An interlock plate slides up and down on the outside of a steel box. Two of these pieces guide and retain it, so 6,000 are needed a year.

Measured outward from the box wall's outer face:

- The wall is 1.5 mm thick, with a 6.1 mm hole.
- A nylon spacer lies on the wall: 3 mm thick, 9 mm bore, 28 mm outside.
- The plate is 3 mm thick and has slots 8.3 mm wide. It needs about 0.5 mm of end play.
- The plate travels 38.6 mm, and the ends of its slots stop against this piece.
- The plate is fitted after this piece is in the painted wall, and must come off for service.
- If somebody pulls at the unit while it is on, the plate pries on one piece with up to 310 N outward.
- Dry indoor air.

A stepped round pin suits cold heading, and soft C10C can be spun over afterwards without cracking. It is zinc plated.

The 6 mm tenon passes through the wall and is spun into an 8 mm head, 1.8 mm high. This needs no thread in 1.5 mm sheet and cannot work loose as a nut could. Under 310 N the tenon sees 310/28.3 = 11 MPa.

The 8 mm body runs in the plate's 8.3 mm slot. It is 6.5 mm long: 3 mm of spacer, 3 mm of plate and 0.5 mm of play.

Beyond it, a groove 7 mm in diameter and 1 mm wide takes a standard retaining clip, so the plate comes off without touching the staked joint. The groove is rolled, which avoids a turning step. A last 1.5 mm of full diameter backs the clip.

CAD program (FreeCAD, mm):

```python
"""Slide stud."""

import FreeCAD as App
import Part
from FreeCAD import Vector

SHEET = 1.5
LEVER = 3
PLAY = 0.25
SPACER = 3
PIN = 8
TENON = 6
STAKE = 1.8
PIVOT, GROOVE = (PIN, SPACER + LEVER + 2 * PLAY), (7, 1)  # groove for a DIN 6799 clip
SLIDE_STUD = [PIVOT, GROOVE, (PIN, 1.5)]


def boss(d, z0, z1):
    return Part.makeCylinder(d / 2, z1 - z0, Vector(0, 0, z0))


steps = SLIDE_STUD
grip = SHEET

bosses = []
z = 0
for d, length in steps:
    bosses.append(boss(d, z, z + length))
    z += length
shoulder = steps[0][0]
bosses.append(boss(shoulder - PIN + TENON, -grip, 0))
bosses.append(boss(shoulder, -grip - STAKE, -grip))
pin = bosses[0].multiFuse(bosses[1:]).removeSplitter()

bottom = [e for e in pin.Edges if abs(e.CenterOfMass.z + grip + STAKE) < 0.01]
pin = pin.makeFillet(1.3, bottom)

result = pin
Part.show(result)
```
